- This part is the body of a 2.5 kW wheel motor: it holds the stator, centres two end shields and gets rid of the heat.
- Datum: the front face. The rear face is 92 mm behind it.
- Stator: 115 mm across, glued in, its stack from 12 to 62 mm. The windings stand out 6.5 mm at both ends and are 109 mm across.
- Shields: 146 mm across, each with a 115 mm spigot that enters 4 mm.
- Four M6 tie screws join the shields on a 132 mm circle, at 45 degrees to the lead.
- Lead: leaves upward, 73 mm from the front, through a grommet for an 18 mm hole in a 5 mm wall.
- Room: 154 mm across.
- Load: 16 N m of brake torque from shield to shield; about 250 W of heat (estimate), in a fan's air stream.
- Damp surroundings. 600 a year.

Heat sets the shape, and the section is the same from end to end, so I saw it from a ribbed extrusion in 6063-T6, then face, bore and anodise it.

- **Ribs:** 63 ribs rise from a 125 mm root to 152 mm, 3 mm beyond the shields and 1 mm inside the room. Each has two flanks and a tip, less the foot that it covers, so they add (2 × 13.5 + 1.6 − 2.2) × 92 × 63 = 0.153 m² to the bare tube's 0.036 m².
- **Heat:** a steady 250 W sets the number and height of the ribs. One small fan gives about 25 W/m²K at best, which puts them 250 / (25 × 0.189) = 53 K above the air; I allow 60 K. With 25 ribs level with the shields, the housing would have only 0.079 m² and stand 127 K above the air; at 60 K it would shed 119 W, less than half.
- **Air:** to stay within 60 K, the ribs need 250 / (60 × 0.189) = 22 W/m²K, close to the fan's best. The shields shut both ends of each gap for (146 − 125) / 2 = 10.5 of its 13.5 mm, so hardly any air runs through from end to end. So I ask whoever lays out the fan to blow its stream into the gaps from the side, between the shields, and to measure at a steady 250 W whether the ribs stay within 60 K: air that stands in the gaps carries off less. At 15 W/m²K they shed only 15 × 0.189 × 60 = 170 W, so the controller must still cut the current by a thermistor in the windings when the air falls short.
- **Gaps in the ribs:** one rib is missing at each tie screw. The screws pass outside the root with 0.5 mm to spare, so the wall needs no long holes. Five more are missing at the top, which gives the grommet a smooth seat.
- **Bore:** 115.04 mm from both ends, for a glued stator and for spigots that slide in. Between 5 and 12 mm it narrows to 111 mm. The stator stops against that shoulder, and its windings pass inside.
- **Wall:** 5 mm under the ribs, as the grommet asks.

The model, in CadQuery:

```python
"""Motor housing. Its front face lies on z = 0, z runs to the rear, and up is +y.

REDUCER_Z and FRONT_Z count from the machine's side, LEAD_Y from its middle.
"""

import math
import cadquery as cq

BREAK = 0.5  # lead-in on every turned edge
SLIP = 0.04


def at_angle(r, angle):
    return (r * math.cos(math.radians(angle)), r * math.sin(math.radians(angle)))


TUB_HALF = 270
LEAD_Y = 117
MOTOR_HOLE = 18
FIN_D = 152  # over the ribs: 3 beyond the shields all round, in a room of 154
REDUCER_Z = -66
SHIELD_T = 14
SHIELD_SPIGOT = 4
CAN_L, CAN_ROOT, FINS = 92, 125, 72
STATOR, STATOR_AT = (115, 87, 50, 6.5), 12  # outside, bore, stack, end windings; from the housing's front
FRONT_Z = REDUCER_Z - SHIELD_T
LEAD_Z = FRONT_Z + TUB_HALF - LEAD_Y
BORE_R = (STATOR[0] + SLIP) / 2
SHOULDER_R = (STATOR[0] - 4) / 2
SHOULDER_Z = SHIELD_SPIGOT + 1


def fin_outline():
    """The extruded section: ribs all round, less one at each tie screw and five where the leads leave."""
    points = []
    for k in range(FINS):
        angle = 360 * k / FINS
        if angle % 90 == 45 or abs(angle - 90) < 15:
            points += [at_angle(CAN_ROOT / 2, angle + side) for side in (-1, 1)]
        else:
            points += [at_angle(r / 2, angle + side) for r, side in ((CAN_ROOT, -1), (FIN_D, -0.6), (FIN_D, 0.6), (CAN_ROOT, 1))]
    return points


bore = (
    cq.Workplane("XZ")
    .polyline([
        (0, 0),
        (BORE_R + BREAK, 0),
        (BORE_R, BREAK),
        (BORE_R, SHOULDER_Z),
        (SHOULDER_R + BREAK, SHOULDER_Z),
        (SHOULDER_R, SHOULDER_Z + BREAK),
        (SHOULDER_R, STATOR_AT - BREAK),
        (SHOULDER_R + BREAK, STATOR_AT),
        (BORE_R, STATOR_AT),
        (BORE_R, CAN_L - BREAK),
        (BORE_R + BREAK, CAN_L),
        (0, CAN_L),
    ])
    .close()
    .revolve(360, (0, 0), (0, 1))
)

lead_hole = (
    cq.Workplane("XZ", origin=(0, CAN_ROOT / 2 + 1, LEAD_Z))
    .circle(MOTOR_HOLE / 2)
    .extrude(12)
)

housing = (
    cq.Workplane("XY")
    .polyline(fin_outline())
    .close()
    .extrude(CAN_L)
    .cut(bore)
    .cut(lead_hole)
)

result = housing
```
